The housing of a 19.5 N m servo motor holds the stator against 85 N m peaks, joins two end shields and sheds the winding's heat at up to 115 °C; 3,000 are needed a year. From its front end it takes a shield spigot for a 118 mm seat, 7 mm long, a stator stack 120.2 mm across from 53 to 245 mm, and at 304 mm a spigot for a 121 mm seat, 18 mm long; each shield has eight M6 screws at 35.5 and 61 mm from the centre lines, and four M10 bolts with 20 mm washers pass the corners on a 165 mm circle, inside a 140 mm square. On top sit a connector base, 70 x 67 mm on a 58 x 52 mm ring gasket, centred at 273 mm, with four M4 screws at 44 x 38 mm and the motor's leads rising inside it, an M5 earth screw, and a rating plate on two 2 mm rivets 69 mm apart; two M6 screws from below guide and stop the stack.

The section is the same from end to end, so it is extruded in 6063-T6, which conducts heat well, sawn, and faced to 304 mm: the shields bear on its ends, and a saw doesn't leave them square enough.

- **Outside:** 139 mm across the flats. Each flat has six slots, 4 mm deep, which add more than a quarter to the surface. The 55 mm band between them stays flat for the plate and the connector base's gasket, 52 mm across; the base itself reaches over the first slot on each side. The corners are cut back to the round wall, and the bolts' washers clear the housing by 2.8 mm.
- **Bore:** extruded at 116 mm, then bored to 118, 120 and 121 mm. The sizes grow towards the rear, so one bar reaches all three seats in one chucking. The step from 118 to 120 mm stops the stack.
- **Grip:** the stack is 0.2 mm larger than its seat. At 180 °C the bore grows by 120 × 23e-6 × 160 = 0.44 mm and slips over it.
- **Openings:** an 18 x 36 mm slot behind the stack for the leads, and a bare 12 mm spot face for the earth.

The model, in build123d:

```python
"""Housing: z = 0 at its front end, its rear toward -Z, Y up.

Names in _X are places along the motor from its mounting face, 18 mm in front of the housing.
"""

from math import cos, hypot, radians, sin, tan
from build123d import *

LEAD = 0.5  # lead-in chamfer
PITCH = {2.5: 0.45, 3: 0.5, 4: 0.7, 5: 0.8, 6: 1, 8: 1.25, 16: 1.5}
CORE_DRILL = {2.5: 2.05, 3: 2.5, 4: 3.3, 5: 4.2, 6: 5, 8: 6.8, 16: 14.5}
DRILL_POINT = 140
RUN_OUT = 2  # pitches of drilled hole under a thread
TIE_A = 35.5
TIE_B = 61
TIE_DEPTH = 17
HOUSING_X, HOUSING_L, HOUSING_R = -18, 304, 69.5
FIN_EDGE, FIN_T, FIN_PITCH, FIN_DEPTH, FINS, CORNER_FILLET = 45.5, 2.2, 6, 4, 3, 4
BAND = FIN_EDGE - FINS * FIN_PITCH  # half the flat between the fins
SEAT_D = 121
LAND_D = 118
EXTRUDED_D = 116
LEAD_SLOT_X, LEAD_SLOT, LEAD_SLOT_R = -294.5, (18, 36), 7  # way for the leads
EARTH_X, EARTH_SEAT_D, EARTH_SEAT = -278.5, 12, 0.3  # a bare spot face
DOG_D = 4
LOCK_DEPTH = 1.5
LOCK_PLAY = 0.3
GUIDE_BACK, STOP_Y, STOP_DEPTH = 6, 10, 3  # one guides the stack's notch into the hot housing, the other stands behind the stack
PLATE_X = -68.5
PLATE_Y = -6
PLATE_RIVETS = 69
RIVET_D, RIVET_L = 2, 4
STACK_X = -71
STACK_L = 192
STATOR_D = 120
STACK_END = STACK_X - STACK_L
ELBOW_X = -291
RISER_HOLES = (44, 38)
RISER_TAP = 8


def polar(r, angle):
    return r * cos(radians(angle)), r * sin(radians(angle))


def corners(a, b):
    return [(a / 2, b / 2), (-a / 2, b / 2), (-a / 2, -b / 2), (a / 2, -b / 2)]


TIES = [p for a, b in corners(2 * TIE_A, 2 * TIE_B) for p in ((a, b), (b, a))]


def outline(points, plane=Plane.XY):
    """A polygon; a third number rounds that corner."""
    with BuildSketch() as sketch:
        with BuildLine():
            Polyline([p[:2] for p in points], close=True)
        make_face()
        for x, y, radius in (p for p in points if len(p) == 3):
            fillet(sketch.vertices().sort_by_distance((x, y, 0))[0], radius)
    face = sketch.face()
    return plane * (face if face.normal_at().Z > 0 else -face)


def profile(points):
    """Half the section of a round piece."""
    return outline(points, Plane.XZ)


def stock_on(cut, to_radius):
    """What the lathe takes off: all from the cut out to the free end, and across to to_radius."""
    (first_r, first_z), (_, last_z) = cut[0], cut[-1]
    free = first_z + (5 if first_z > last_z else -5)
    return profile([*cut, (to_radius, last_z), (to_radius, free), (first_r, free)])


def seat(d, mouth, floor, outside_r, lead=LEAD):
    """The cut into a seat: the face round it, lead-in and bore."""
    return [(outside_r, mouth), (d / 2 + lead, mouth), (d / 2, mouth + (lead if floor > mouth else -lead)), (d / 2, floor)]


def drilled(d, depth):
    """A blind hole down from z = 0, with the drill's point."""
    return [(d / 2, -depth), (0, -depth - d / 2 / tan(radians(DRILL_POINT / 2)))]


class DrilledHole(BasePartObject):
    def __init__(self, d, depth):
        super().__init__(Solid.revolve(profile([(0, 2), (d / 2, 2), *drilled(d, depth)]), 360, Axis.Z), mode=Mode.SUBTRACT)


class TappedHole(BasePartObject):
    def __init__(self, size, depth):
        core = CORE_DRILL[size]
        section = profile([(0, 2), (size / 2, 2), (size / 2, -depth), (core / 2, -depth), *drilled(core, depth + RUN_OUT * PITCH[size])])
        super().__init__(Solid.revolve(section, 360, Axis.Z), mode=Mode.SUBTRACT)


def facing_rear(z):
    """Places on a face that looks to the rear; holes there run forward."""
    return lambda points: [Location((x, y, z), (180, 0, 0)) for x, y in points]


def radial(angle, r, z):
    """A plane that looks outward, with its X along the motor's axis."""
    return Plane((*polar(r, angle), z), x_dir=(0, 0, 1), z_dir=(*polar(1, angle), 0))


def body_outline(r):
    """A round wall with four flats on it, cut back at the corners for the mounting bolts."""
    with BuildSketch() as sketch:
        Circle(r - 0.2)
        RectangleRounded(2 * r, 2 * FIN_EDGE, 0.8)
        RectangleRounded(2 * FIN_EDGE, 2 * r, 0.8)
        fillet([v for v in sketch.vertices() if hypot(v.X, v.Y) < r], CORNER_FILLET)
    return sketch.sketch


STACK_STOP = STACK_X - HOUSING_X
HOUSING_FRONT_CUT = [(LAND_D / 2 + 1, 0), (LAND_D / 2 - 0.5, -1.5)]
HOUSING_REAR_CUT = [*seat(SEAT_D, -HOUSING_L, STACK_STOP - STACK_L - 4, 0, 1)[1:], (STATOR_D / 2, STACK_STOP - STACK_L - 2), (STATOR_D / 2, STACK_STOP), (LAND_D / 2, STACK_STOP), (LAND_D / 2, -LEAD)]
DOGS = [(STACK_END + GUIDE_BACK, 0, STATOR_D / 2 - LOCK_DEPTH), (STACK_END - LOCK_PLAY - DOG_D / 2, STOP_Y, STATOR_D / 2 - STOP_DEPTH)]  # x, y and the tip's depth under the axis
RISER_SCREWS = [(ELBOW_X + a, b) for a, b in corners(*RISER_HOLES)]
RIVETS = [(PLATE_X + side * PLATE_RIVETS / 2, PLATE_Y) for side in (1, -1)]


def housing_section():
    with BuildSketch() as section:
        add(body_outline(HOUSING_R))
        gap = FIN_PITCH - FIN_T
        with PolarLocations(HOUSING_R, 4):
            with Locations([(0, side * (BAND + gap / 2 + k * FIN_PITCH)) for side in (1, -1) for k in range(FINS)]):
                RectangleRounded(2 * FIN_DEPTH, gap, 1.2, mode=Mode.SUBTRACT)
        fillet([v for v in section.vertices() if abs(max(abs(v.X), abs(v.Y)) - HOUSING_R) < 0.01 and min(abs(v.X), abs(v.Y)) < FIN_EDGE - 1], 0.8)
        Circle(EXTRUDED_D / 2, mode=Mode.SUBTRACT)
    return section.sketch


top = radial(90, HOUSING_R, -HOUSING_X)
with BuildPart() as housing:
    extrude(housing_section(), -HOUSING_L)
    revolve(stock_on(HOUSING_FRONT_CUT, 0), Axis.Z, mode=Mode.SUBTRACT)
    revolve(stock_on(HOUSING_REAR_CUT, 0), Axis.Z, mode=Mode.SUBTRACT)
    with Locations(TIES + facing_rear(-HOUSING_L)(TIES)):
        TappedHole(6, TIE_DEPTH)
    with BuildSketch(top):
        with Locations((LEAD_SLOT_X, 0)):
            RectangleRounded(*LEAD_SLOT, LEAD_SLOT_R)
    extrude(amount=-HOUSING_R / 2, mode=Mode.SUBTRACT)
    with Locations(top):
        with Locations(RISER_SCREWS):
            TappedHole(4, RISER_TAP)
        with Locations((EARTH_X, 0)):
            CounterBoreHole(5 / 2, EARTH_SEAT_D / 2, EARTH_SEAT, HOUSING_R / 2)
        with Locations(RIVETS):
            DrilledHole(RIVET_D, RIVET_L + 1)
    with Locations(radial(270, HOUSING_R, -HOUSING_X)), Locations([(x, -y) for x, y, _ in DOGS]):
        Hole(6 / 2, HOUSING_R / 2)

result = housing.part
```
